Inside a hollow aluminium beam, two 8 mm gas tubes over 2 m long must be kept from rattling against each other, the wiring and the screws. The hollow is 31 mm wide and 40.6 mm high between its shaft bosses; from its middle, the tubes lie 7 mm toward the front and 12.5 mm above and below. At mid-height, pads 12 mm high reach in to 12 mm from the middle on both sides, M5 screw tips reach to 10 mm on the front side, and two 4 mm cables pass 7.5 mm toward the back. The supports travel in from one end with the finished tubes, and 1,200 are used a year.

The support must slide past everything in the beam yet stay put on the tubes. It is cut by laser from 5 mm black acetal, which neither scratches the tubes nor rattles.

The outline is 30 x 39.6 mm, 0.5 mm clear of the hollow on each side, with 5 mm corners. A notch of 8 mm radius in the front edge clears the pad and leaves 1.5 mm to the screw tips. A 17 mm wide slot from the back edge clears the other pad and lets cables be laid in from the side, so no plug has to be threaded through. Between the two cut-outs 7.5 mm of web remains.

The tube holes are 7.9 mm, so the spacer grips by 0.1 mm and needs no fastener. A laser's edge is too rough for that fit, so these two holes are drilled in a jig.

A closed hole of 7.8 mm would grip too hard to be put on. Stretched by 2.5%, the acetal would press on the tube with about 33 MPa, so it would take some 0.8 kN on each tube to slide it, and the spacers must be pushed up to 1.7 m along the tubes. So a 1 mm slit, cut with the outline, runs from each tube hole straight to the front edge, and the hole springs open like a clip. The acetal round it then only bends. At 7.8 mm that would still press with about 2.8 MPa and take 70 N on each tube; at 7.9 mm it is about 1.4 MPa, which on 126 mm2 of tube and with a friction of 0.2 makes 35 N. The spacer thus slides on both tubes with a push of some 70 N by hand, and stays where it is put. Sprung open, it still clears the hollow by about 0.4 mm.

CAD program (build123d, mm):

```python
"""Tube spacer. Holds the tubes off each other, the cables and the M5 screws.

The beam's y (toward its back) and z (up) are drawn as x and y, from the middle of its hollow.
"""

from collections import namedtuple
from build123d import *

SHAFT_SUNK = 1.2  # the shaft's middle lies this far inside the lips
BEAM_W, BEAM_H = 40, 60
BEAM_WALL = 4.5
BEAM_SHAFT_Z = BEAM_H / 2 - SHAFT_SUNK
BEAM_BOSS_R = 8.5  # the wall round each shaft
TAIL_SOCKET = (7.5, 0)
GAS_Y = -7  # from the beam's middle
TUBE_D = 8
TUBE_Z = 12.5
HOLLOW_PLAY, HOLLOW_R = 0.5, 5  # the spacer's play in the beam, on each side, and its corner radius
SCREW_NOTCH, CABLE_NOTCH_W = (-16.5, 8), 17  # y and radius of the notch for the M5 screws, and width of that for the cables
TUBE_SPACER_T = 5
TUBE_GRIP = 0.1
TUBE_SLIT_W = 1  # from each tube hole to the front edge
UP = (0, 0, 1)
DOWN = (0, 0, -1)
RIGHT = (1, 0, 0)
BACK = (0, 1, 0)
POINT = 0.3  # height of a 118 degree drill point, in diameters
Bore = namedtuple("Bore", "at along d depth tap pitch length ream flat", defaults=(0, 0, 0, 0, False))


def frame(at, z=UP, x=None):
    """A place: its origin, and the ways of its z and x."""
    return Location(Plane(origin=at, z_dir=z, x_dir=x or (BACK if abs(Vector(z).X) > 0.9 else RIGHT if not Vector(z).X else None)))


def outline(points, plane=Plane.XY):
    """A polygon as a sketch, whichever way its points run."""
    turn = sum(a[0] * b[1] - a[1] * b[0] for a, b in zip(points, [*points[1:], points[0]]))
    with BuildSketch(plane) as sketch:
        Polygon(*(points if turn > 0 else points[::-1]), align=None)
    return sketch.sketch


def half_section(*points):
    """Half of a turned piece's section, as (radius, z)."""
    return outline(points, Plane.XZ)


def bores(holes):
    """The metal that drills, taps and reamers take out."""
    tools = []
    for h in holes:
        r, wide = h.d / 2, (h.tap or h.ream) / 2
        mouth = [(wide, -1), (wide, h.length), (r, h.length)] if wide else [(r, -1)]
        with BuildPart() as tool:
            revolve(half_section((0, -1), *mouth, (r, h.depth), (0, h.depth + (0 if h.flat else POINT * h.d))), Axis.Z)
        tools.append(frame(h.at, h.along) * tool.part)
    return tools


GAS_INLETS = [(GAS_Y, TUBE_Z), (GAS_Y, -TUBE_Z)]  # oxygen above, fuel below


def hollow_outline():
    """What slides through the beam, in the beam's y and z."""
    with BuildSketch() as shape:
        RectangleRounded(BEAM_W - 2 * (BEAM_WALL + HOLLOW_PLAY), 2 * (BEAM_SHAFT_Z - BEAM_BOSS_R - HOLLOW_PLAY), HOLLOW_R)
        with Locations((SCREW_NOTCH[0], 0)):
            Circle(SCREW_NOTCH[1], mode=Mode.SUBTRACT)
        SlotCenterPoint((BEAM_W / 2, 0), TAIL_SOCKET, CABLE_NOTCH_W, mode=Mode.SUBTRACT)
    return shape.sketch


TUBE_SPACER_HOLES = [Bore((y, z, TUBE_SPACER_T), DOWN, TUBE_D - TUBE_GRIP, TUBE_SPACER_T + 0.5) for y, z in GAS_INLETS]

with BuildPart() as spacer:
    extrude(hollow_outline(), TUBE_SPACER_T)
    add(bores(TUBE_SPACER_HOLES), mode=Mode.SUBTRACT)
    with Locations(*GAS_INLETS):  # the slits let the holes spring open like clips, so that the spacer slides along the tubes by hand
        Box(BEAM_W / 2, TUBE_SLIT_W, TUBE_SPACER_T, align=(Align.MAX, Align.CENTER, Align.MIN), mode=Mode.SUBTRACT)

result = spacer.part
```
